A pneumatic actuator's stem leaves through the floor of its lower casing. Design the piece that holds the stem's bush there and centres the casing on the frame below. Measure from the floor's inner face, up positive.

- Casing: 4 mm steel sheet with a 40.3 mm hole.
- Frame: its top touches the casing's underside, at -4; it has a 40 mm bore, 22 mm deep.
- Bush: bronze, 30.06 mm outside for a press fit, 30 long, under a lip 34 mm wide and 2 thick. It carries an O-ring halfway down its outside, which seals in this piece.
- Moving plate: comes down to +12.
- Two bolt heads, 22 mm wide, stand on the floor 45.5 mm from the axis.

Air inside reaches 4 bar, and the joint with the casing must be airtight for good. Yearly need: 2,000.

A permanent airtight joint to steel sheet suggests a weld, so I turn the housing from S235, TIG weld it in and paint it with the casing. Bore and spigot are masked: a usual coat of 0.06 mm would fill the spigot's 0.05 mm of play a side in the frame, and spoil the bush's press fit.

A 54 mm flange, 6 mm thick, lies on the inside of the floor. Air then presses it against the sheet, and its edge stays 7.5 mm clear of the bolt heads; a 3 mm seam round it leaves 4.5 mm. With the bush's 2 mm lip on top the stack reaches +8, which leaves 4 mm under the moving plate.

Below the flange a 39.9 mm spigot runs 24 mm down, through the sheet and 20 mm into the frame's bore, and so centres the actuator. Flange and spigot together give the bush its full 30 mm. The wall round the 30 mm bore is 5 mm.

The mouth of the bore opens by 0.7 mm a side over 2 mm, so the bush starts straight and its O-ring is not cut on the way in.

CAD program (FreeCAD, mm):

```python
"""Seal housing."""

import FreeCAD as App
import Part
from FreeCAD import Vector

HEAD_BORE = 40
HOUSING_D = 54
HOUSING_T = 6
HOUSING_L = 24
BUSH_D = 30

HOUSING = [(HEAD_BORE / 2 - 1, -HOUSING_L), (HEAD_BORE / 2 - 0.05, 1 - HOUSING_L), (HEAD_BORE / 2 - 0.05, 0), (HOUSING_D / 2, 0), (HOUSING_D / 2, HOUSING_T)]
HOUSING_MOUTH = [(BUSH_D / 2 + 0.7, HOUSING_T), (BUSH_D / 2, HOUSING_T - 2)]
profile = [(BUSH_D / 2, -HOUSING_L), *HOUSING, *HOUSING_MOUTH]

points = [Vector(r, 0, z) for r, z in profile]
face = Part.Face(Part.makePolygon(points + [points[0]]))
result = face.revolve(Vector(0, 0, 0), Vector(0, 0, 1), 360)

Part.show(result)
```
